The index finger's module on a hand exoskeleton starts at this root piece. Datum is the knuckle's centre, X toward the fingertip, Y toward the little finger, Z outward. A sleeve, 19.5 mm long with a passage 12.3 by 3.3 mm centred at Z 15.7, must slide on it 4 mm either way from X -12.5 to 7; its 1.5 mm stop pin is at X 0, Y 4.1 in mid-travel and can bring 42 N along X. With the sleeve back, a 0.4 mm cord dips from X 3, Z 19 toward X 10, Z 11. The round end of a 4 mm thick track, 5.25 mm in radius and cut flat underneath at Z 17.45, is then centred at X -20.85, Z 22.36. A flat spring of tough resin, 3.6 mm thick, joins the piece to the next finger: its dovetail, 5 mm wide at the neck, 6.4 mm at the end and 1.5 mm long, starts at X -30.2, Y 4.2, Z 17.4, on a line 8 degrees off Y toward the fingertip and 3 degrees outward. From that line its loops reach 6.4 mm toward the fingertip beside the piece, and 12.4 mm halfway across. An elastic tape is screwed down at X -28.5, Z 21.2 with a 2.2 by 6.5 mm tapping screw. Build 40 a year.

The sleeve decides most of this piece. It runs on a tongue 12 mm wide and 3 mm thick, which leaves 0.15 mm of play on every side. The stop pin travels in a slot in the tongue; 42 N on 1.5 by 3 mm is 9.3 MPa, which resin stands. A 2 mm fork in the tongue's tip gives the cord room when the sleeve is back.

Behind the sleeve's travel, a keel deepens the tongue's root, where it would otherwise bend. The post above is hollowed to clear the end of the track, and carries a 1.7 mm pilot hole for the tape's tapping screw.

The spring drops into a dovetail socket from above and rests on a 1 mm floor. It is the same resin, so I can cure the two together after keying them.

Printing suits a piece whose spring socket sits at an angle taken from one wearer's hand. The tongue points up as it prints.

The model, in build123d:

```python
"""Index block."""

import functools
import math
from build123d import *

STRIP_X1 = 70.5
STRIP_Z = 26.4
GLUE_GAP = 0.1
PIVOT_X = 65.5
PIVOT_Y = 9.5
PIVOT_FLANGE_D = 9
PIVOT_PLAY = 0.1
WASHER_T = 0.5
BACK_T = 2.6
BOSS_D = 7
BOSS_PLAY = 0.5
BLOCK_EYE_R = 6.2
BLOCK_EYE_T = 5
BACK_TOP = STRIP_Z - WASHER_T - PIVOT_PLAY
FINGERS = {
    "index": dict(at=(94.5, -40, -4), turn=(-18, 3, -9), lean=-24, lengths=(45, 24, 22), radii=(9.6, 8.8, 7.9), guides=(26, 38, 52)),
    "middle": dict(at=(103.5, -16.5, -1), turn=(-7, 5, 0), lean=-10, lengths=(47, 28, 24), radii=(9.8, 9, 8.1), guides=(60, 62, 63)),
    "ring": dict(at=(103, 8, 0.5), turn=(3, 8, 7), lean=0, lengths=(44, 27, 23), radii=(9.4, 8.6, 7.8), guides=(57, 65, 61)),
    "little": dict(at=(95.5, 32.5, -12.5), turn=(16, 9, 24), lean=19, lengths=(37, 23, 21), radii=(8.6, 7.8, 7.1), guides=(22, 32, 44)),
}
ARCH_GAP = 4.5
TRACK_R = 28
TRACK_PINS = (127, 108)
ARC_W = 10.5
TONGUE_Z, TONGUE_T, TONGUE_W, SLEEVE_H, SLEEVE_X0, SLEEVE_X1, SLEEVE_TRAVEL = 15.7, 3, 12, 5.4, -12.5, 7, (-4, 4)
STOP_PIN_D, STOP_PIN_Y = 1.5, 4.1
ROOT_X, ROOT_Z, MEANDER_X, MEANDER_Z = -28.5, 21.2, -30, 17.2
BAND_END = 3
MEANDER_T, MEANDER_LINE, MEANDER_PITCH = 3.6, 0.7, 1.4
MEANDER_TURNS = (5.5, 0, 8.5, 3, 11.5, 3, 8.5, 0, 5.5)  # how far each loop stands toward the fingers: a chevron
TAIL_X, TAIL_NECK, TAIL_W, TAIL_L = -0.5, 5, 6.4, 1.5  # a dovetail at each end
LEAD_IN = 0.3  # at the mouths of holes
SUB = Mode.SUBTRACT


def polar(r, angle):
    return (r * math.cos(math.radians(angle)), r * math.sin(math.radians(angle)))


def corners(points, closed=False):
    """For points (x, y) or (x, y, radius): each corner's start, middle and end, and its turn in degrees (left is positive)."""
    spots, out = [Vector(*p[:2]) for p in points], []
    for k, p in enumerate(points):
        here = spots[k]
        if len(p) < 3 or not closed and k in (0, len(points) - 1):
            out.append((here, None, here, 0))
            continue
        a, b = (here - spots[k - 1]).normalized(), (spots[(k + 1) % len(spots)] - here).normalized()
        turn = math.atan2(a.cross(b).Z, a.dot(b))
        run = p[2] * math.tan(abs(turn) / 2)
        out.append((here - a * run, here + (b - a).normalized() * p[2] * (1 / math.cos(turn / 2) - 1), here + b * run, math.degrees(turn)))
    return out


def path(points, closed=False):
    """Lines and tangent arcs through the points."""
    turns, edges = corners(points, closed), []
    for k, (start, middle, end, _) in enumerate(turns):
        if middle is not None:
            edges.append(Edge.make_three_point_arc(start, middle, end))
        if (closed or k < len(turns) - 1) and (end - turns[(k + 1) % len(turns)][0]).length > 1e-6:
            edges.append(Edge.make_line(end, turns[(k + 1) % len(turns)][0]))
    return Wire(edges)


def outline(points):
    face = Face(path(points, True))
    return face if face.normal_at().Z > 0 else -face


def disc(r, x=0, y=0):
    return Pos(x, y) * Face(Wire.make_circle(r))


def oval(x0, x1, width, y=0):
    r = width / 2
    return outline([(x0, y - r, r), (x1, y - r, r), (x1, y + r, r), (x0, y + r, r)])


def rectangle(x0, x1, y0, y1, r):
    return outline([(x0, y0, r), (x1, y0, r), (x1, y1, r), (x0, y1, r)])


def upward(face, z0, z1, mode=Mode.ADD, at=Location()):
    """Extrudes a plan (x, y) from z0 to z1."""
    return extrude(at * Pos(0, 0, z0) * face, amount=z1 - z0, dir=Plane(at).z_dir, mode=mode)


def across(face, y0, y1, mode=Mode.ADD):
    """Extrudes a side view (x, z) from y0 to y1."""
    return extrude(Pos(0, y0, 0) * (Plane.XZ * face), amount=y1 - y0, dir=(0, 1, 0), mode=mode)


def block(x0, x1, y0, y1, z0, z1, mode=Mode.ADD, at=Location()):
    return upward(outline([(x0, y0), (x1, y0), (x1, y1), (x0, y1)]), z0, z1, mode, at)


def peg(d, a, b, mode=Mode.ADD):
    a, b = Vector(a), Vector(b)
    return add(Solid.make_cylinder(d / 2, (b - a).length, Plane(origin=a, z_dir=b - a)), mode=mode)


def bore(d, a, b):
    return peg(d, a, b, SUB)


def mouth(d, at, inward):
    """The lead-in of a hole."""
    return add(Solid.make_cone(d / 2 + LEAD_IN, d / 2 - LEAD_IN, 2 * LEAD_IN, Plane(origin=at, z_dir=inward)), mode=SUB)


def facing(origin, z, x=None):
    return Plane(origin=origin, z_dir=z, x_dir=x).location


def aimed(at, turn):
    yaw, pitch, roll = turn
    return Pos(*at) * Rot(0, 0, yaw) * Rot(0, pitch, 0) * Rot(-roll, 0, 0)


def spot(place, x=0, y=0, z=0):
    return (place * Pos(x, y, z)).position


def way(place, x, y, z):
    return (spot(place, x, y, z) - spot(place)).normalized()


KNUCKLE = {name: aimed(f["at"], f["turn"]) for name, f in FINGERS.items()}
PIVOTS = {"middle": Pos(PIVOT_X, -PIVOT_Y, 0), "ring": Pos(PIVOT_X, PIVOT_Y, 0)}
NEIGHBOURS = [("index", "middle"), ("middle", "ring"), ("ring", "little")]


def meander_place(left, right):
    """Flat between the two blocks: X along the fingers, Y from block to block."""
    a, b = spot(KNUCKLE[left], MEANDER_X, 2, MEANDER_Z), spot(KNUCKLE[right], MEANDER_X, -2, MEANDER_Z)
    y = (b - a).normalized()
    z = (way(KNUCKLE[left], 1, 0, 0) + way(KNUCKLE[right], 1, 0, 0)).cross(y)
    return facing((a + b) / 2, z, y.cross(z))


MEANDERS = [meander_place(*pair) for pair in NEIGHBOURS]
MEANDER_HALF = MEANDER_PITCH * (len(MEANDER_TURNS) + 2) / 2 - MEANDER_LINE / 2
BACK_UNDER = BACK_TOP - BACK_T
PIVOT_SEAT = BACK_UNDER - PIVOT_PLAY


def dovetail(s, play=0):
    """The meander's key at its end s."""
    return [(TAIL_X + side * s * (w / 2 + play), s * (MEANDER_HALF + y)) for side, w, y in ((1, TAIL_NECK, 0), (1, TAIL_W, TAIL_L + play), (-1, TAIL_W, TAIL_L + play), (-1, TAIL_NECK, 0))]


@functools.cache
def knuckle_block(name):
    """The finger's root: a block with the band's post and the tongue that the sleeve slides on."""
    local, z0, z1, keel = KNUCKLE[name].inverse(), TONGUE_Z - TONGUE_T / 2, TONGUE_Z + TONGUE_T / 2, TONGUE_Z - SLEEVE_H / 2
    sockets = [(local * place, 1 if name == right else -1) for place, (left, right) in zip(MEANDERS, NEIGHBOURS) if name in (left, right)]
    chevron = outline([(-4.5, -MEANDER_HALF), (MEANDER_TURNS[0] + 1, -MEANDER_HALF), (max(MEANDER_TURNS) + 3, 0), (MEANDER_TURNS[0] + 1, MEANDER_HALF), (-4.5, MEANDER_HALF)])
    with BuildPart() as root:
        across(outline([(-35, 14), (-21, 14), (-21, z1), (-25, 19), (-29, 19), (-30, ROOT_Z), (-35, ROOT_Z, 2)]), -4, 4)
        upward(outline([(-23, -TONGUE_W / 2, 1.5), (SLEEVE_X1, -TONGUE_W / 2, 3), (SLEEVE_X1, TONGUE_W / 2, 3), (-23, TONGUE_W / 2, 1.5)]), z0, z1)
        across(outline([(-32, 14), (-28, keel), (-20, keel), (SLEEVE_X0 + SLEEVE_TRAVEL[0] - 0.3, z0), (-32, z0)]), -4, 4)  # a keel under the tongue's root
        for z, s in ((z0, -1), (z1, 1)):
            across(outline([(SLEEVE_X1 - 1, z), (SLEEVE_X1, z - s * 0.5), (SLEEVE_X1, z)]), -TONGUE_W, TONGUE_W, SUB)
        upward(oval(-32, ROOT_X + 2.3, 4.6), 18, ROOT_Z)
        for at, s in sockets:
            flank = abs(spot(at.inverse(), MEANDER_X, 0, MEANDER_Z).Y) - 1.5
            upward(rectangle(TAIL_X - TAIL_W / 2 - 1.2, TAIL_X + TAIL_W / 2 + 1.2, *sorted((s * MEANDER_HALF, s * max(flank, MEANDER_HALF + TAIL_L + 1))), 1), -MEANDER_T / 2 - 1, MEANDER_T / 2, at=at)
        if name in PIVOTS:  # a pivot eye, which only the middle and ring fingers' pieces have
            at = local * PIVOTS[name]
            neck = spot(at.inverse(), ROOT_X - BAND_END - 0.5, 0, MEANDER_Z)
            upward(disc(BLOCK_EYE_R), PIVOT_SEAT - BLOCK_EYE_T, PIVOT_SEAT, at=at)
            upward(Rot(0, 0, math.degrees(math.atan2(neck.Y, neck.X))) * outline([(0, -BLOCK_EYE_R), *((math.hypot(neck.X, neck.Y), y, 3) for y in (-4, 4)), (0, BLOCK_EYE_R)]), PIVOT_SEAT - BLOCK_EYE_T, PIVOT_SEAT, at=at)
            block(-10, STRIP_X1 - PIVOT_X + 1.6, -12, 12, PIVOT_SEAT, 35, SUB, at)
            upward(disc((BOSS_D + BOSS_PLAY) / 2), 10, 30, SUB, at)
            mouth(BOSS_D + BOSS_PLAY, spot(at, 0, 0, PIVOT_SEAT), way(at, 0, 0, -1))
            upward(disc(PIVOT_FLANGE_D / 2 + 0.2), 10, PIVOT_SEAT - BLOCK_EYE_T, SUB, at)
        for at, s in sockets:
            upward(outline(dovetail(s, GLUE_GAP)), -MEANDER_T / 2, 8, SUB, at)
            upward(chevron, -MEANDER_T / 2 - 0.3, 8, SUB, at)
        across(Pos(SLEEVE_TRAVEL[0], 0) * disc(ARC_W / 2 + 0.2, *polar(TRACK_R, TRACK_PINS[0])), -ARCH_GAP / 2, ARCH_GAP / 2, SUB)  # room for the track's end
        bore(1.7, (ROOT_X, 0, 14.8), (ROOT_X, 0, ROOT_Z))
        mouth(1.7, (ROOT_X, 0, ROOT_Z), (0, 0, -1))
        pin_slot = STOP_PIN_D + 0.2
        upward(oval(SLEEVE_TRAVEL[0] - pin_slot / 2, SLEEVE_TRAVEL[1] + pin_slot / 2, pin_slot, STOP_PIN_Y), z0, z1, SUB)
        upward(oval(SLEEVE_X1 + SLEEVE_TRAVEL[0] - 1, SLEEVE_X1 + 3, 2), z0, z1, SUB)  # a fork for the opening cord
    return root.part


result = knuckle_block('index')
```
